A robot's ankle is rolled by a cylinder that stands beside the shank and pushes up with 3.4 kN or pulls down with 2.9 kN; this piece ties its upper rod end to the shank's outer plate. With the rod end's centre as datum, the plate's mounting face is 33 mm inboard, with holes for M6 bolts 26 and 48 mm higher and a 6 mm dowel at 37 mm that stands 10 mm proud; the rod end comes from below, has a head of 13 mm radius, fills 20 mm with its spacers, and turns on an 8 mm shoulder screw from outside, with a 30 mm shoulder, a 13 mm head and an M6 thread. Another pin's head, 16 mm across, lies 20 mm below the datum and reaches 8 mm out from the mounting face. Two a year.

The load stands 33 mm off the plate, so the block must resist 3436 × 33 = 113 N m of prying. Its foot is 24 mm wide and 44 mm tall, and two M6 bolts run through the full 53 mm depth. At the full push the lower bolt takes about 3.2 kN, well inside its preload. The dowel carries the shear: 3436 / 28.3 = 121 MPa.

Below the foot the block becomes a fork with a 20.1 mm slot whose floor is 14 mm from the pin, 1 mm clear of the rod end's head. The inner cheek is 14 mm thick: 4 mm for the screw's shoulder and 10 mm of M6 thread. It stops 9 mm short of the mounting face, because its lower edge is level with the top of the neighbouring pin's head and would touch it. The outer cheek is 10 mm, recessed for the screw's head.

It's milled from 7075-T6 as plain steps, with all bolt and pin holes parallel.

The model, in CadQuery:

```python
"""Shank block, drawn upside down: the origin is the rod end's centre, z points down and y away from the plate."""

import cadquery as cq

CLEAR = {3: 3.4, 4: 4.5, 5: 5.5, 6: 6.6}  # ISO 273
PLATE_T = 9
SKIN_T = 1
SHANK_GAP = 70
ROLL_LEVER = 76
CLEVIS_THREAD = 6
SIDE_PLAY = 0.1
PIN_D, PIN_SEAT, PIN_HEAD_ROOM = 8, 4, 14  # ISO 7379; the shoulder goes so far into the far cheek
CLEVIS = dict(gap=20, near=10, far=14, pin=30)
BLOCK_W, BLOCK_NOSE, BLOCK_SLOT, BLOCK_L, BLOCK_THREAD_L = 24, 12, 14, 58, 17
BLOCK_BOLTS, BLOCK_DOWEL = (26, 48), 37  # from the pin
BLOCK_PIN_D, BLOCK_PIN_L, BLOCK_PIN_IN = 6, 16, 6  # ISO 8734, pressed so far into the plate
SHANK_REACH = ROLL_LEVER - SHANK_GAP / 2 - PLATE_T + SKIN_T


def pin_hole(body, face, gap, near, pin, thread):
    """For a shoulder screw, from the near cheek's face: the shoulder bears in both cheeks, and the thread only holds it in."""
    seat = near + gap + SIDE_PLAY / 2 + PIN_SEAT
    sunk = near + gap + PIN_SEAT - pin
    for d, depth in ((PIN_HEAD_ROOM, sunk), (PIN_D, seat), (CLEVIS_THREAD, near + gap + thread)):
        body = body.cut(cq.Workplane(face).circle(d / 2).extrude(depth))
    return body


reach = SHANK_REACH
far = CLEVIS["far"]

gap, outer = CLEVIS["gap"], CLEVIS["gap"] / 2 + CLEVIS["near"]
slot = (gap + SIDE_PLAY) / 2
near_face = cq.Plane(origin=(0, outer, 0), xDir=(1, 0, 0), normal=(0, -1, 0))

block = (
    cq.Workplane("YZ")
    .polyline([
        (-reach, -BLOCK_L),
        (outer, -BLOCK_L),
        (outer, BLOCK_NOSE),
        (slot, BLOCK_NOSE),
        (slot, -BLOCK_SLOT),
        (-slot, -BLOCK_SLOT),
        (-slot, BLOCK_NOSE),
        (-gap / 2 - far, BLOCK_NOSE),
        (-gap / 2 - far, -BLOCK_SLOT),
        (-reach, -BLOCK_SLOT),
    ])
    .close()
    .extrude(BLOCK_W / 2, both=True)
)
block = pin_hole(block, near_face, gap, CLEVIS["near"], CLEVIS["pin"], BLOCK_THREAD_L)

bolts = (
    cq.Workplane(near_face)
    .pushPoints([(0, -z) for z in BLOCK_BOLTS])
    .circle(CLEAR[6] / 2)
    .extrude(outer + reach)
)
dowel = (
    cq.Workplane("XZ", origin=(0, -reach, -BLOCK_DOWEL))
    .circle(BLOCK_PIN_D / 2)
    .extrude(-(BLOCK_PIN_L - BLOCK_PIN_IN + 1))
)

result = block.cut(bolts).cut(dowel)
```
